Two copper bars run in front of a transformer's steel yoke clamp. At two places a support must hold them off the clamp and keep a short circuit from driving them apart.

Datum in mm: y outward from the clamp's flange edges, z up from the axis of an M12 stud that projects 126.5 from them.

- Flange edges to stand on: z = −68 to −62 and 78 to 84.
- Upper bar: 63.5 high, 9.525 thick, back at y = 44.45, centre at z = 47.5.
- Lower bar: same section, back at y = 73, centre at z = −47.5.
- A cap on the stud presses both bars from the front and must touch nothing else.
- Vertical force between the bars: 3.0 kN, at a 66 kA peak.
- Bars are at up to 231 V; clamp and stud are earthed.
- Oil up to 100 °C.
- 600 a year.

An insulating block with a groove for each bar does both jobs. Laminated pressboard is strong enough and suits hot oil. The block is sawn from a batten, and its grooves are milled.

It is 184.5 mm high, so its flat back spans both flange edges. The grooves are 64 mm high, 0.5 mm more than the bars. Their floors lie at y = 44.45 and 73, where the bars' backs belong. The front stops at y = 81.55, which leaves the lower bar 1 mm proud, so the cap closes on copper and not on the block.

A short circuit pushes the upper bar against a lip 12.75 mm high and 50 mm wide. The bar's middle is 4.8 mm from the lip's root: 3,000 × 4.8 / (50 × 12.75² / 6) = 11 MPa. This pulls along y, so the batten must be sawn with the board's layers in the y-z plane, stacked across the 50 mm width. With layers parallel to the back, the lip could split off at its root.

The stud's 13.5 mm hole runs through the 31 mm ridge between the grooves. Nearly 9 mm of board is left between the hole and either groove, ample for 231 V.

The model, in build123d:

```python
"""Bar cleat. Lies across the clamp's flanges; its two grooves hold the upper bar (a link) and the lower bar (the star bar) against short-circuit forces.

Here outward is -y, and the flange edges lie at y = -171.5; z = 0 is the stud's axis."""

from build123d import *

CLEARANCE = {4: 4.5, 5: 5.5, 6: 6.6, 8: 9, 10: 11, 12: 13.5, 16: 18, 20: 22}  # ISO 273, medium
LV_Y = -235
PALM_T = 19.05
STEPS = [(215, 46), (205, 79), (190, 110), (175, 133), (155, 156), (130, 177), (100, 196), (65, 210)]  # strip width, stack depth
CORE_Y = STEPS[-1][1] / 2
BOARD = 3  # pressboard between core and frame, and between the phases
CLAMP_W = 63.5
CLAMP_Y = CORE_Y + BOARD
BAR_W = 63.5
BAR_T = 9.525
BAR_HOLE = CLEARANCE[12]
LINK_Y, STAR_Y = LV_Y + PALM_T / 2, LV_Y - PALM_T / 2  # the links' front and the star bar's back
LINK_Z = 1105
STAR_Z = 1010
BRACE_W = 50
BRACE_LIP = 13
BRACE_PLAY = 0.5
BRACE_Z, BRACE_H = (LINK_Z + STAR_Z) / 2, LINK_Z - STAR_Z + BAR_W + 2 * BRACE_LIP
BRACE_BACK, BRACE_FRONT = -CLAMP_Y - CLAMP_W, STAR_Y - BAR_T

with BuildPart() as part:
    with BuildSketch(Plane.XZ.offset(-BRACE_BACK)):
        Rectangle(BRACE_W, BRACE_H)
        Circle(BAR_HOLE / 2, mode=Mode.SUBTRACT)
    extrude(amount=BRACE_BACK - BRACE_FRONT - 1)
    with Locations((0, LINK_Y + BAR_T, LINK_Z - BRACE_Z), (0, STAR_Y, STAR_Z - BRACE_Z)):
        Box(BRACE_W, BAR_W, BAR_W + BRACE_PLAY, align=(Align.CENTER, Align.MAX, Align.CENTER), mode=Mode.SUBTRACT)

result = part.part
```
